This piece joins a tilting phone cradle to a controller and comes off by hand. Datum: centre of the controller's back, y toward its top edge at about 41, z inward from the back.

The controller has a slot, 20.3 wide, through its 1.6 skin from y = 13 up to 37.8. Above the skin, two rails with inner faces at x = ±12.35 run from y = 16.1 to the top, under a ceiling at z = 3.4. Beyond y = 37.8 the back is open, 24.7 wide.

The cradle tilts 60° about an axis along x at y = 63, z = 20, from lying flat along +y up toward +z. Its ears' inner faces are at x = ±18.5, with a 1.5 rubber washer inside each and an M3 screw through all. Two webs on it, at x = ±3 to ±4.6, fill 0 to 30° from its own plane and must meet a stop at each end.

A 2 N phone acts 56 from the axis; the holder weighs 0.3 N. Make 100,000 a year.

Phone and holder put about 0.17 N m on the place where the stem leaves the controller. There the tongue is 3.15 thick over its middle 20 mm, which gives 5 MPa, so ABS will do. Slot, snaps and barrel in one piece ask for injection moulding.

The tongue fills the slot, and its wings lie over the skin, so it can't lift out. Two fingers, 1.4 thick and 12 long, end in barbs that catch 0.45 behind the rails. The barbs are ramped on both sides and let go at about 5 N, twice the hanging weight.

Outside, a flat neck with four 1.8 ribs meets a wall that rises to the barrel. The barrel is 10 across and 34.4 long, which squeezes each washer by 0.2 between the ears. The screw runs through a bore that draft narrows from 3.4 at the ends to 3.1 in the middle, which still clears M3 by 0.1. Two blocks on the barrel meet the cradle's webs at 0 and 60°.

The part in build123d (millimetres):

```python
"""Holder stem."""

from functools import cache
from math import radians, tan
from build123d import *

SKIN, DRAFT = 1.6, 1.0
TONGUE_HALF = 10
TONGUE_WING = 12.2
TONGUE_TIP = 13
TONGUE_Z = (0.1, 3.25)
FINGER_T, FINGER_L, FINGER_BARB, RAIL_Y = 1.4, 12, 0.6, (16.1, 37.8)  # two fingers click behind the rails' ends; pulls out at about 5 N
NECK_HALF, NECK_Y, NECK_WALL_Y, NECK_RIBS_X, RIB_T = 13, 41.7, (56.5, 59), (-11.4, -3.8, 3.8, 11.4), 1.8
HOLDER_Y = 63
HOLDER_Z = 20
HOLDER_BARREL_D = 10
HOLDER_BARREL_HALF = 17.2
HOLDER_BORE = 3.3


def mirrored(points, sx, sy):
    """An outline's mirror image, still anticlockwise."""
    return [(sx * x, sy * y) for x, y in points][::sx * sy]


def inset(points, by):
    """An anticlockwise outline moved inward, with mitred corners."""
    moved = []
    for a, b, c in zip(points[-1:] + points[:-1], points, points[1:] + points[:1]):
        u, v = (Vector(b) - Vector(a)).normalized(), (Vector(c) - Vector(b)).normalized()
        k = by / (1 + u.dot(v))
        moved.append((b[0] - k * (u.Y + v.Y), b[1] + k * (u.X + v.X)))
    return moved


def lean(z0, z1, draft):
    return abs(z1 - z0) * tan(radians(draft))


def grow(section, z0, z1, shrink, mode):
    """Extrudes section(0) from z0 to z1, or lofts it to section(shrink)."""
    first = Pos(0, 0, z0) * section(0)
    if shrink:
        add(loft([first, Pos(0, 0, z1) * section(shrink)], ruled=True, mode=Mode.PRIVATE), mode=mode)
    else:
        add(extrude(first, z1 - z0, dir=(0, 0, 1), mode=Mode.PRIVATE), mode=mode)


def plate(points, z0, z1, draft=0, corner=0, mode=Mode.ADD):
    """A polygon from z0 to z1; draft narrows it toward z1."""
    def section(by):
        with BuildSketch() as outline:
            Polygon(*inset(list(points), by), align=None)
            if corner:
                fillet(outline.vertices(), max(corner - by, 0.1))
        return outline.sketch
    grow(section, z0, z1, lean(z0, z1, draft), mode)


def block(xs, ys, z0, z1, draft=0, corner=0, mode=Mode.ADD):
    """A box between two x and two y; a single number stands for plus and minus."""
    (x0, x1), (y0, y1) = (sorted(s) if isinstance(s, tuple) else (-s, s) for s in (xs, ys))
    plate([(x0, y0), (x1, y0), (x1, y1), (x0, y1)], z0, z1, draft, corner, mode)


def spun(profile, mode=Mode.ADD):
    """A profile of (radius, z) points, revolved about z."""
    with BuildSketch(Plane.XZ) as section:
        Polygon(*profile, align=None)
    add(revolve(section.sketch.faces(), Axis.Z, mode=Mode.PRIVATE), mode=mode)


def hole(d, z0, z1, draft=0, lead=0):
    """A hole from its mouth at z0, which lead chamfers, to z1."""
    r, way = d / 2, 1 if z1 > z0 else -1
    spun([(0, z0), (r + lead, z0), *([(r, z0 + way * lead)] if lead else []), (r - lean(z0, z1, draft), z1), (0, z1)], Mode.SUBTRACT)


def across(points, x0, x1, mode=Mode.ADD):
    """A profile of (y, z) points, from x0 to x1."""
    with BuildSketch(Plane.YZ.offset(x0)) as section:
        Polygon(*points, align=None)
    add(extrude(section.sketch, x1 - x0, dir=(1, 0, 0), mode=Mode.PRIVATE), mode=mode)


def facet(a, b, c):
    """The plane through three points, facing up."""
    normal = (Vector(b) - Vector(a)).cross(Vector(c) - Vector(a))
    return Plane(origin=a, z_dir=normal if normal.Z > 0 else -normal)


HOLDER_AXIS = Location((0, HOLDER_Y, HOLDER_Z))
CROSSWISE = Rot(0, 90, 0)  # z points along +x
TONGUE_STEP = SKIN + 0.1


@cache
def make_holder_stem():
    low, top = TONGUE_Z
    r, (front, back), finger = HOLDER_BARREL_D / 2, NECK_WALL_Y, TONGUE_WING - FINGER_T
    barb = [(TONGUE_WING - 0.3, TONGUE_TIP), (TONGUE_WING + FINGER_BARB, TONGUE_TIP + 2.2), (TONGUE_WING + FINGER_BARB, RAIL_Y[0] - 0.45), (TONGUE_WING, RAIL_Y[0] + 0.05)]
    wing = [(finger, TONGUE_TIP), *barb, (TONGUE_WING, NECK_Y + 1), (0, NECK_Y + 1), (0, TONGUE_TIP + FINGER_L), (finger, TONGUE_TIP + FINGER_L)]
    with BuildPart() as stem:
        block(finger - 1, (TONGUE_TIP, NECK_Y), low, top, corner=0.6)
        block(TONGUE_HALF, (TONGUE_TIP + FINGER_L, NECK_Y + 1), low, top)
        for side in (-1, 1):
            plate(mirrored(wing, side, 1), TONGUE_STEP, top)
        across([(NECK_Y, low), (back, low), (back + 0.8, HOLDER_Z - r / 2), (back, HOLDER_Z), (front + 0.2, HOLDER_Z), (front, top), (NECK_Y, top)], -NECK_HALF, NECK_HALF)
        for x in NECK_RIBS_X:
            with BuildPart(mode=Mode.PRIVATE) as rib:
                block((x - RIB_T / 2, x + RIB_T / 2), (NECK_Y, front + 1), top, HOLDER_Z, DRAFT / 2)
                split(bisect_by=facet((0, NECK_Y, 2 * top), (1, NECK_Y, 2 * top), (0, front, HOLDER_Z - 1)), keep=Keep.BOTTOM)
            add(rib.part)
        with Locations(HOLDER_AXIS):
            with Locations(CROSSWISE):
                spun([(0, -HOLDER_BARREL_HALF), (r - 0.1, -HOLDER_BARREL_HALF), (r, -NECK_HALF), (r, NECK_HALF), (r - 0.1, HOLDER_BARREL_HALF), (0, HOLDER_BARREL_HALF)])
            block(5, (0, r + 2.5), -2, 0)  # the cradle's two stops
            block(5, (-2, 0), 0, r + 2.5)
            with Locations(CROSSWISE):
                for side in (-1, 1):
                    hole(HOLDER_BORE + 0.1, side * HOLDER_BARREL_HALF, 0, DRAFT / 2, lead=0.3)
    return stem.part


result = make_holder_stem()
```
